Two of these plates, joined by cross plates, make the arm that carries a tilting brush under a cleaning cart. Datum: the gimbal pin, x toward the hinge, z up.

- Bushes 20 mm outside, 12 long: at the datum, and at the hinge at x = 250, z = 30.
- Cross plates 15 thick: a spring seat 32 long at x = 150, underside at z = 2; a tail stop 80 long at x = 335, top at z = 30.
- Load a side: 1.15 kN down at the datum, 270 N down at the spring, held by the tail stop.
- The gimbal carries a 10 mm pin at 36 mm radius, toward the hinge. It must stop at ±8°.
- A fixed 17.9 mm pin, 62 mm from the hinge on the gimbal's side, must end the swing 8° up. Downward an adjusting screw over the tail stop ends it sooner, and the pin must stay free to 7°.
- The brush disc, 460 across with its top 50 below the datum, tilts 8° both ways. The plate's inner face stands 71.6 from the brush's axis.
- Seawater. 72 a year.

Bending peaks at the hinge: 1.15 kN x 250 mm plus the spring's share is 315 N m. A 12 mm plate of 5052-H32, 62 deep there with a 20 mm bore, sees 42 MPa. The alloy welds to the cross plates, and the plate suits the 12 mm bushes.

Both stops are slots in the plate, so they need no extra pieces. The one for the gimbal is 11.2 wide at 36 mm radius. The one for the swing is 19.1 wide at 62 mm radius and leaves about 14 mm of plate above and below; at 226 N m that section sees 35 MPa.

The underside climbs from z = -21 at the gimbal to -1 at x = 170. The disc's rim rises there when it tilts, and about 7 mm stays clear with both tilts at their ends.

The outline is laser-cut. The bush seats are reamed in line after welding, because weld shrinkage would skew them. The plate is flat, so one cut serves both sides of the arm.

CAD program (build123d, mm):

```python
"""Arm side. Its origin is the gimbal pin; x runs to the hinge and on to the tail stop, y is up (the brief's z), and z is the plate's thickness."""

import math
from build123d import *

TILT = 8
ARM_UP = 8
ARM_SLOT_DOWN = 7  # the slot runs on past the last setting of the screw over the tail stop, so that screw takes the suction and the fixed pin never does
BUSH_BORE = 18
BUSH_D = 20
DOWEL_D = 10
SLOT_PLAY = 1.2
PIVOT_Z, HINGE_Z, ARM_L, ARM_TAIL = 140, 170, 250, 85  # the gimbal lies low, so that a tilted brush hardly swings sideways
ARM_RISE, TAIL_Y = HINGE_Z - PIVOT_Z, ARM_L + ARM_TAIL
ARM_T = 12
PIN_FIT = 0.1
PITCH_STOP_R, ARM_STOP_R = 36, 62
ARM_NOSE_R, ARM_H = 24, 62
PAD_T = 15
STOP_PAD_W = 80
HIGH = (Align.CENTER, Align.CENTER, Align.MAX)


def polar(r, angle):
    return Vector(r * math.cos(math.radians(angle)), r * math.sin(math.radians(angle)))


def outline(points):
    """The face through corners (x, y) or (x, y, radius)."""
    face = Face(Wire.make_polygon([p[:2] for p in points]))
    for x, y, r in (p for p in points if len(p) == 3):
        face = face.fillet_2d(r, [face.vertices().sort_by_distance((x, y, 0))[0]])
    return face if face.normal_at().Z > 0 else -face


def drill(d, depth):
    """A hole that goes down from each of the current locations."""
    Cylinder(d / 2, depth, align=HIGH, mode=Mode.SUBTRACT)


def stop_slot(pin, r, start, end):
    """The curved slot in which a stop pin turns from start to end, about the origin."""
    slack = math.degrees(SLOT_PLAY / 2 / r)
    with BuildSketch() as slot:
        SlotArc(Edge.make_three_point_arc(polar(r, start + slack), polar(r, (start + end) / 2), polar(r, end - slack)), pin + SLOT_PLAY)
    return slot.sketch


end, low, high = TAIL_Y + STOP_PAD_W / 2, ARM_RISE - ARM_H / 2, ARM_RISE + ARM_H / 2
with BuildPart() as side:
    with BuildSketch():
        add(outline([(-ARM_NOSE_R, -ARM_NOSE_R, 20), (ARM_L - 80, low), (ARM_L, low), (end, ARM_RISE - PAD_T - 4, 6), (end, ARM_RISE + PAD_T, 10),
                     (ARM_L + 10, high, 40), (ARM_L - 80, high), (-ARM_NOSE_R, ARM_NOSE_R, 20)]))
        add(stop_slot(DOWEL_D, PITCH_STOP_R, -TILT, TILT), mode=Mode.SUBTRACT)
        with Locations((ARM_L, ARM_RISE)):
            add(stop_slot(BUSH_BORE - PIN_FIT, ARM_STOP_R, 180 - ARM_SLOT_DOWN, 180 + ARM_UP), mode=Mode.SUBTRACT)
    extrude(amount=ARM_T)
    with Locations((0, 0, ARM_T), (ARM_L, ARM_RISE, ARM_T)):
        drill(BUSH_D, ARM_T)

result = side.part
```
